- Carries a relay's coil, insulates it, and holds the fixed contact and the armature's backstop in line with the magnet.
- Datum: the core's axis and the yoke's upper face (height 0). The contacts are in front.
- Core: 4 mm thick, with a 6.5 mm head whose underside is at 19.5.
- Yoke: plate 8 mm wide below height 0; upright 6.8 mm behind the axis.
- Coil: 3,600 turns of 0.1 mm wire, at most 12 mm across.
- Coil pins: two, 1 mm thick, with knurled upper ends, 4.5 mm behind and 5.4 mm either side, rising from a board at -4.3.
- Contact and backstop: upright strips 0.8 mm thick, 4.4 mm wide above and 3.4 mm below, 7.3 mm in front and 5.3 mm either side, inserted from above. They swap sides between the two relays in a unit. The contact strip bends inward at 19.5, with a 3 x 0.55 mm rivet head beneath.
- Copper reaches 135 °C.
- 100,000 a year.

The contact gap depends on strips that stand beside the coil, so I extend both cheeks forward and make the bobbin the relay's frame. Glass-filled PBT insulates and stays stiff near hot copper, and moulding forms all the seats at once.

Each strip is held in two slots. The upper slot is 4.3 mm wide and the lower 3.3 mm, so the strip's narrow end does not scrape the ends of the first. Both sides are alike, so one mould serves both relays. A pocket in the upper cheek clears the rivet.

The winding room is 16.6 mm long round a 5.9 mm tube. The copper fills 28 of its 51 mm², or 56%, which suits machine winding.

The coil pins sit in bosses beside the yoke, in blind holes 2.2 mm deep. One millimetre of cheek stays between them and the winding. The wire's ends leave by a groove and two notches.

Two ribs under the lower cheek are 0.05 mm too high. They crush on the yoke and take out the play under the core's head.

CAD program (build123d, mm):

```python
"""Bobbin."""

from math import radians, tan
from build123d import *

DRAFT = 0.6
UP = (Align.CENTER, Align.CENTER, Align.MIN)
DOWN = (Align.CENTER, Align.CENTER, Align.MAX)
STRIP_T = 0.8
STRIP_R = 0.8
BOBBIN_L, CHEEK_XS, CHEEK_Y, BORE_D, TUBE_D = 19.5, (-10.5, 6.1), 13.4, 4.2, 5.9
LOW_CHEEK, WINDING = 0.2, (1.4, 18)
RIB_W, RIB_L, RIB_Y, RIB_CRUSH = 0.6, 5, 3.2, 0.05
LEAD_X, LEAD_Y, LEAD_D, LEAD_SLOT = 2.4, 5.3, 0.4, 1
POSTS = [(4.5, 5.4), (4.5, -5.4)]
POST_HOLE = 0.99
POST_GRIP = 2.2
BOSS_D = 2.6
BOSS_L = 1.8
CONTACT_X = -7.3
UPSET_D = 3
UPSET_T = 0.55
TONGUE_W = 4.4
TONGUE_WAIST = 3.4
TONGUE_Y = 5.3
TONGUE_TIGHT = 0.1
STRIP_TIGHT = 0.03


def outline(corners):
    """A face from corners (x, y) or (x, y, radius)."""
    with BuildSketch(mode=Mode.PRIVATE) as face:
        Polygon(*[c[:2] for c in corners], align=None)
        for x, y, radius in (c for c in corners if len(c) == 3):
            fillet(face.vertices().sort_by_distance((x, y))[0], radius)
    return Face(face.face().outer_wire()) if face.face().normal_at().Z > 0 else -face.face()


with BuildPart() as bobbin:
    for low, high, width in ((LOW_CHEEK, WINDING[0], TONGUE_WAIST), (WINDING[1], BOBBIN_L, TONGUE_W)):
        with BuildSketch(Plane.XY.offset(low)):
            with Locations((sum(CHEEK_XS) / 2, 0)):
                RectangleRounded(CHEEK_XS[1] - CHEEK_XS[0], CHEEK_Y, 1)
            with Locations((CONTACT_X, TONGUE_Y), (CONTACT_X, -TONGUE_Y)):
                Rectangle(width - TONGUE_TIGHT, STRIP_T - STRIP_TIGHT, mode=Mode.SUBTRACT)
        extrude(amount=high - low)
    with BuildSketch(Plane.YZ.offset(CONTACT_X)):  # room for the tongue's bend
        inner = TONGUE_Y - (STRIP_T - STRIP_TIGHT) / 2
        add(outline([(inner, BOBBIN_L - STRIP_R), (inner, BOBBIN_L), (inner - STRIP_R, BOBBIN_L)]))
        mirror(about=Plane.YZ)
    extrude(amount=(TONGUE_W - TONGUE_TIGHT) / 2, both=True, mode=Mode.SUBTRACT)
    with Locations((CONTACT_X, 0, BOBBIN_L)):  # and for its rivet
        Hole(UPSET_D / 2 + 0.3, UPSET_T + 0.1)
    with Locations((LEAD_X, 0, WINDING[0])):  # the wire's ends leave by a groove and two notches in the lower cheek
        Box(LEAD_SLOT, CHEEK_Y, LEAD_D, align=DOWN, mode=Mode.SUBTRACT)
        with GridLocations(0, CHEEK_Y, 1, 2):
            Box(LEAD_SLOT, CHEEK_Y - 2 * LEAD_Y + LEAD_SLOT, WINDING[0], align=DOWN, mode=Mode.SUBTRACT)
    with Locations((0, 0, LOW_CHEEK)):
        Cylinder(TUBE_D / 2, BOBBIN_L - LOW_CHEEK, align=UP)
        with GridLocations(0, 2 * RIB_Y, 1, 2):  # ribs that crush on the yoke and hold the upper cheek against the pole
            Box(RIB_L, RIB_W, LOW_CHEEK + RIB_CRUSH, align=DOWN)
        with Locations(*POSTS):  # bosses for the coil pins straddle the yoke
            Cone(BOSS_D / 2 - 0.1, BOSS_D / 2 - 0.04, LOW_CHEEK + BOSS_L, align=DOWN)
    with Locations(*[(x, y, -BOSS_L) for x, y in POSTS]):
        Cylinder(POST_HOLE / 2, POST_GRIP, align=UP, mode=Mode.SUBTRACT)
    with Locations(*[Pos(0, 0, BOBBIN_L / 2) * Rot(turn, 0, 0) for turn in (0, 180)]):  # the bore opens toward both ends
        Cone(BORE_D / 2, BORE_D / 2 + BOBBIN_L / 2 * tan(radians(DRAFT)), BOBBIN_L / 2, align=UP, mode=Mode.SUBTRACT)

result = bobbin.part
```
